This shaft takes the belt drive of a robot's elbow into its reducer, at up to 4,800 rpm and 2.7 Nm, with a belt pull of about 290 N. Along the shaft from its inner end, it carries a 10 × 22 × 6 mm bearing at 0 to 6 mm, a 12 mm bore wave generator whose outer face is at 45 mm, a 15 × 28 × 7 mm bearing from 45.8 mm, a 15 mm grease seal just behind that, and an 11 mm bore toothed pulley from 56.5 mm to the end at 71 mm, with the belt's middle at 64.7 mm. Wave generator and pulley have slots for 4 mm wide keys and are set in retaining compound, an M4 screw holds the pulley on, the wave generator pulls inward with up to 130 N, and 1,500 shafts a year must last as long as the reducer.

A seal lip running at this speed would wear a groove in soft steel. The shaft is therefore turned from 42CrMo4, and the seal's track is induction hardened and ground.

The diameters step up from both ends to a narrow collar in the middle: 10 and 12 mm on one side, 11 and 15 mm on the other. Every part can then be slid on from its own end. The collar is 0.8 mm wide and 17.4 mm across, and sets the distance between wave generator and outer bearing. It stops the wave generator only outward; against the inward pull the retaining compound holds it. 130 N on some 470 mm² of bond is 0.3 MPa, and such compounds bear over 10 MPa. Bearing and seal share the 15 mm length.

The belt pulls 8.2 mm beyond the step to the pulley seat. That gives 290 × 8.2 = 2,400 Nmm, or about 18 MPa on 11 mm. The bending grows to 290 × 15.4 = 4,500 Nmm at the middle of the outer bearing. Even if the 12 mm length took all of that where its key seat leaves a section modulus of about 130 mm³, it would see 34 MPa. Both are low for this steel.

Both key seats are 12 mm long and 2.5 mm deep, and lie on the same side. The pulley end has an M4 thread, 10 mm deep.

The model, in CadQuery:

```python
"""Elbow input shaft. It lies along z, with its inner end at z = -35 and its pulley end at z = 36."""

import math
import cadquery as cq


def tan(degrees):
    return math.tan(math.radians(degrees))


THREAD = {4: 0.7}
BOND = 0.03  # play of a keyed hub that is set in retaining compound
JOURNAL = 0.008  # an input bearing's journal is k5
KEY = {11: (4, 2.5, 1.8), 12: (4, 2.5, 1.8)}  # width, depth in shaft and in hub

# Motor 400
motor_shaft, shoulder, tip, end_screw = 11, 21.5, 36, 4

# Reducer 3
nose, flange, unit_shaft, hub = 36, 10, 12, 14

# Bearing 6900 inside, bearing 6902 outside
inner_bore, inner_wide = 10, 6
outer_bore = 15

# Stage 3
key, collar, spring = 12, 0.8, 1


def key_shape(d, z, long):
    """A round-ended key on a shaft of d, on its +x side."""
    wide, in_shaft, _ = KEY[d]
    return (
        cq.Workplane("YZ", origin=(d / 2 - in_shaft, 0, z))
        .slot2D(long, wide, 90)
        .extrude(wide)
    )


def tapped(d, depth, z):
    """A tapped hole down from z, with the pilot drill's full depth and point."""
    drill, drill_depth = d - THREAD[d], depth + 3 * THREAD[d]
    return (
        cq.Workplane("XZ", origin=(0, 0, z))
        .polyline([
            (0, 0),
            (d / 2, 0),
            (d / 2, -depth),
            (drill / 2, -depth),
            (drill / 2, -drill_depth),
            (0, -drill_depth - drill / 2 * tan(20)),
        ])
        .close()
        .revolve(360, (0, 0), (0, 1))
    )


low = spring - nose
z = flange + collar
inner = (inner_bore + JOURNAL) / 2
wave = (unit_shaft - BOND) / 2
outer = (outer_bore + JOURNAL) / 2
end = (motor_shaft - BOND) / 2

input_shaft = (
    cq.Workplane("XZ")
    .polyline([
        (0, low),
        (inner - 0.4, low),
        (inner, low + 0.4),
        (inner, low + inner_wide),
        (wave - 0.3, low + inner_wide),
        (wave, low + inner_wide + 0.6),
        (wave, flange),
        (outer + 1.2, flange),
        (outer + 1.2, z),
        (outer, z),
        (outer, shoulder - 0.6),
        (outer - 0.2, shoulder),
        (end, shoulder),
        (end, tip - 0.3),
        (end - 0.3, tip),
        (0, tip),
    ])
    .close()
    .revolve(360, (0, 0), (0, 1))
)

# pulley screw
input_shaft = input_shaft.cut(tapped(end_screw, 2 * end_screw + 2, tip))

# keys under wave generator and pulley
result = (
    input_shaft
    .cut(key_shape(unit_shaft, flange - hub / 2, key))
    .cut(key_shape(motor_shaft, (shoulder + tip) / 2, key))
)
```
